Rain must not enter a rover's body between its lift-off cover and the top edge of the side wall.

- Section: the cover's top is 3 mm sheet, folded down into a skirt with a 4 mm inside radius. The skirt's inner face is 0.5 mm outside the wall, and the wall is 3 mm thick.
- The cover's outer line, with y along the rover and heights from the ground: (-293, 260), (-71, 345), (204, 345), (293, 260).
- The wall's edge runs parallel to that line, 8 mm inside it, from y -289 to 289.
- The cover is lowered straight down and drawn tight by a few screws, so the closing force must stay small.
- It is opened for service and must seal again. -15 to 40 °C.
- 24 a year.

Clear of the fold, there are 8 − 3 = 5 mm between the cover's sheet and the wall's edge. A soft closed-cell foam 6 mm high is pressed by 1 mm there, a sixth of its height. That closes the joint lightly and leaves the foam able to recover after each opening.

The strip is 4 mm wide. Set against the skirt, it covers the 3 mm wall with 0.5 mm to spare on each side. It yields into the fold's radius, which takes up to 2.1 mm of its height above the wall. So the squeeze grows from a sixth at the wall's inner face to a quarter at its middle and a half at its outer face. There the foam will take a set in time, and the inner half of the wall's edge has to keep the joint shut. The closing force stays small all the same: squeezed by half, a soft foam presses back with about 0.1 N/mm², and even that on the whole edge, 627 × 3 mm, would be only about 190 N, shared by the screws.

The line bends by 21° at the nose and 44° at the tail. A straight strip would have to be bent edgewise or jointed there, and each joint could leak. So the gasket is cut as one piece from 4 mm sheet, in the shape of the line, and stuck into the cover. As the cover comes straight down, the wall's edge presses the foam. Even on the steep tail it shifts along the foam by only about 1 mm at the wall's inner face and 3 mm at its outer face.

The model, in CadQuery:

```python
"""Side gasket, drawn flat: x runs along the rover (the brief's y), y is the height above the ground, z is the strip's width."""

import cadquery as cq

SHEET = 3
COVER_END = 293
DECK_Z, DECK_FRONT, DECK_REAR = 345, -71, 204
NOSE_Z = 260
APRON_Z = 232
COVER_LINE = [(-COVER_END, APRON_Z), (-COVER_END, NOSE_Z), (DECK_FRONT, DECK_Z), (DECK_REAR, DECK_Z), (COVER_END, NOSE_Z), (COVER_END, APRON_Z)]
APRON_PLAY = 1
GASKET_W, GASKET_H, GASKET_BITE, WALL_DROP = 4, 6, 1, 8  # soft closed-cell foam; the walls' top edges press it into the cover's corners, by a sixth clear of the fold and by more under it
TUB_END = COVER_END - SHEET - APRON_PLAY


def heading(a, b):
    return (cq.Vector(b) - cq.Vector(a)).normalized()


def right_of(way):
    return cq.Vector(way.y, -way.x)


def inset(line, depth):
    """The inner corners of a line that runs depth to the right of the given one."""
    normals = [right_of(heading(a, b)) for a, b in zip(line, line[1:])]
    return [cq.Vector(p) + (m + n) * (depth / (1 + m.dot(n))) for p, m, n in zip(line[1:], normals, normals[1:])]


def side_edge(depth):
    """The cover's line from end to end of the tub, so far below its top."""
    a, b, c, d = inset(COVER_LINE, depth)
    return [b + (a - b) * ((-TUB_END - b.x) / (a.x - b.x)), b, c, c + (d - c) * ((TUB_END - c.x) / (d.x - c.x))]


edge = WALL_DROP + GASKET_BITE
band = side_edge(edge - GASKET_H) + side_edge(edge)[::-1]
gasket = cq.Workplane("XY").polyline([(p.x, p.y) for p in band]).close().extrude(GASKET_W)

result = gasket
```
